The nose of an energy meter, 35.1 x 44.7 mm outside at its joint, needs a front that is pressed on by hand and passes a 46 mm cover window (in mm from the joint plane and the nose's centre). The nose's mouth is 31.5 x 41.1; a ledge inside it leaves 38.1 of the height open and has its rear face 7 behind the joint, and a 31 x 40.6 board, front face 3.9 behind, must be kept in place and has edge notches 4.8 wide and 3.2 deep, top and bottom, 9 either side of centre. A glued 32 x 42.6 x 1 fascia ends 4 ahead, and 8 to the right three 2 mm light posts are held at heights 11.3, 5.1 and -1.1, with a 2.8 x 5 button at height -10, whose flange stops 1.6 ahead; the front is IP30, and 100,000 are made yearly.

Pressing on by hand points to snap hooks, and 100,000 a year to moulding. PC-ABS V0 is flame-retardant and tough enough for the hooks to bend.

Four hooks pass through the board's notches and catch behind the ledge. Each arm is 1.2 mm thick and 8.8 mm long up to its barb, and bends about 0.69 mm, so the root sees 1.5 × 1.2 × 0.69 / 8.8² = 1.6 % strain. The barbs face forward and would lock the part in a plain mould. Four openings in the front, 5.2 x 1.3 mm, let straight steel reach them, and the fascia covers these openings afterwards.

Side ribs enter the nose's mouth with 0.1 mm of play and centre the cap. Their corner feet reach back to the board's face and keep it on its ledge.

The lamp holes are 1.92 mm, so the 2 mm posts hold by their press fit. The button has 0.2 mm a side.

The part in FreeCAD (millimetres):

```python
"""Front cap. z runs forward from the meter's back, so the brief's joint plane lies at z = 62; x is to the right and y up from the nose's centre."""

import math
import FreeCAD as App
import Part
from FreeCAD import Vector

WIDTH, DEPTH = 36, 66
DRAFT = 0.5  # walls lean in from the seam
SEAM, CAP_SEAM = 12, 62
STEP_Z = 46
NOSE = 45  # DIN 43880, for a cover window of 46
EDGE_R, CORNER_R = 0.5, 1.3
WALL, RIB, PLAY = 1.8, 1.2, 0.1
FASCIA, FASCIA_T, FASCIA_R = (32, 42.6), 1, 1.5
PANEL_X, LAMP_Y, LAMP_PITCH, LAMP_D = 8, 5.1, 6.2, 2
BUTTON_Y = -10
BUTTON = (2.8, 5)
BUTTON_R = 0.8
CAP_WALL, CAP_HOOK_X, CAP_HOOK_W, BARB, CAP_FOOT, LEDGE, LAMP_FIT = 1.4, 9, 4, 0.7, 3.6, 1.5, 0.08
BOARD_T = 1.6
PROCESSOR_Z = 56.5
SLOPE = math.tan(math.radians(DRAFT))
NOSE_ROOT = NOSE + 2 * SLOPE * (STEP_Z - SEAM)
NOSE_IN = [size - 2 * (WALL + SLOPE * (CAP_SEAM - SEAM)) for size in (WIDTH, NOSE_ROOT)]
CAP_HOOK_Y, CAP_INSIDE, LEDGE_Z = NOSE_IN[1] / 2 - LEDGE, DEPTH - FASCIA_T - CAP_WALL, PROCESSOR_Z - LEDGE
PROCESSOR_TOP = PROCESSOR_Z + BOARD_T
LAMPS = [(PANEL_X, LAMP_Y + k * LAMP_PITCH) for k in (1, 0, -1)]


def corners(x, y):
    return [(i * x, k * y) for i in (-1, 1) for k in (-1, 1)]


def drafted(width, height, at, start, end):
    """A block that is width x height at z = start and leans in toward z = end."""
    length = abs(end - start)
    x, y = width / 2, height / 2
    x2, y2 = x - SLOPE * length, y - SLOPE * length
    # a wedge tapers along its own y
    block = Part.makeWedge(-x, 0, -y, -y2, -x2, x, length, y, y2, x2)
    turn = App.Rotation(Vector(1, 0, 0), 90 if end > start else -90)
    block.Placement = App.Placement(Vector(at[0], at[1], start), turn)
    return block


def rounded(width, height, radius, at, bottom, thickness):
    """A block with rounded upright edges, centred on at."""
    block = Part.makeBox(width, height, thickness, Vector(at[0] - width / 2, at[1] - height / 2, bottom))
    return block.makeFillet(radius, [e for e in block.Edges if e.BoundBox.ZLength > thickness / 2])


def case_front():
    """The outside in front of the cap's seam."""
    case = drafted(NOSE_IN[0] + 2 * WALL, NOSE_IN[1] + 2 * WALL, (0, 0), CAP_SEAM, DEPTH)
    sides = [e for e in case.Edges if e.CenterOfMass.z > DEPTH - 0.01 and abs(e.CenterOfMass.x) > 1]
    case = case.makeFillet(CORNER_R, sides)
    # the rounding runs on from the upright edges over the front
    uprights = [e for e in case.Edges if e.BoundBox.ZMin < CAP_SEAM + 0.01 and e.BoundBox.ZLength > 1]
    return case.makeFillet(EDGE_R, uprights)


def cap_room():
    return drafted(NOSE_IN[0] - 2 * (RIB + PLAY), NOSE_IN[1], (0, 0), CAP_SEAM, CAP_INSIDE)


def cap_windows():
    """Openings behind the fascia, through which the mould forms the cap's barbs."""
    return [drafted(CAP_HOOK_W + 1.2, 1.3, at, DEPTH, LEDGE_Z - 2 * PLAY) for at in corners(CAP_HOOK_X, CAP_HOOK_Y + 0.5)]


def panel_holes(lamp):
    holes = [Part.makeCylinder(lamp / 2, CAP_WALL, Vector(x, y, CAP_INSIDE)) for x, y in LAMPS]
    holes.append(rounded(BUTTON[0] + 0.4, BUTTON[1] + 0.4, BUTTON_R + 0.2, (PANEL_X, BUTTON_Y), CAP_INSIDE, CAP_WALL))
    return holes


cap = case_front().cut(cap_room())

# ribs that centre the cap, their feet on the processor board's bare corners, and four hooks
rib_x, rib_l = (NOSE_IN[0] - RIB) / 2 - PLAY, NOSE_IN[1] - 2 * PLAY
inner = []
for side in (-1, 1):
    inner.append(drafted(RIB, rib_l, (side * rib_x, 0), CAP_SEAM, PROCESSOR_TOP + RIB))
for at in corners(rib_x, (rib_l - CAP_FOOT) / 2):
    inner.append(drafted(RIB, CAP_FOOT, at, CAP_SEAM, PROCESSOR_TOP))
for at in corners(CAP_HOOK_X, CAP_HOOK_Y - 0.3):
    inner.append(drafted(CAP_HOOK_W, RIB + BARB + 2 * PLAY, at, CAP_INSIDE, LEDGE_Z - 2.2))
cap = cap.multiFuse(inner).removeSplitter()

tips = [e for e in cap.Edges if e.CenterOfMass.z < LEDGE_Z - 2.2 + 0.01]
cap = cap.makeChamfer(BARB + 0.3, [e for e in tips if abs(e.CenterOfMass.y) > CAP_HOOK_Y])

for window in cap_windows():
    cap = cap.cut(window)
cap = cap.cut(rounded(FASCIA[0] + 2 * PLAY, FASCIA[1] + 2 * PLAY, FASCIA_R + PLAY, (0, 0), DEPTH - FASCIA_T, FASCIA_T))
for hole in panel_holes(LAMP_D - LAMP_FIT):
    cap = cap.cut(hole)

result = cap.removeSplitter()
Part.show(result)
```
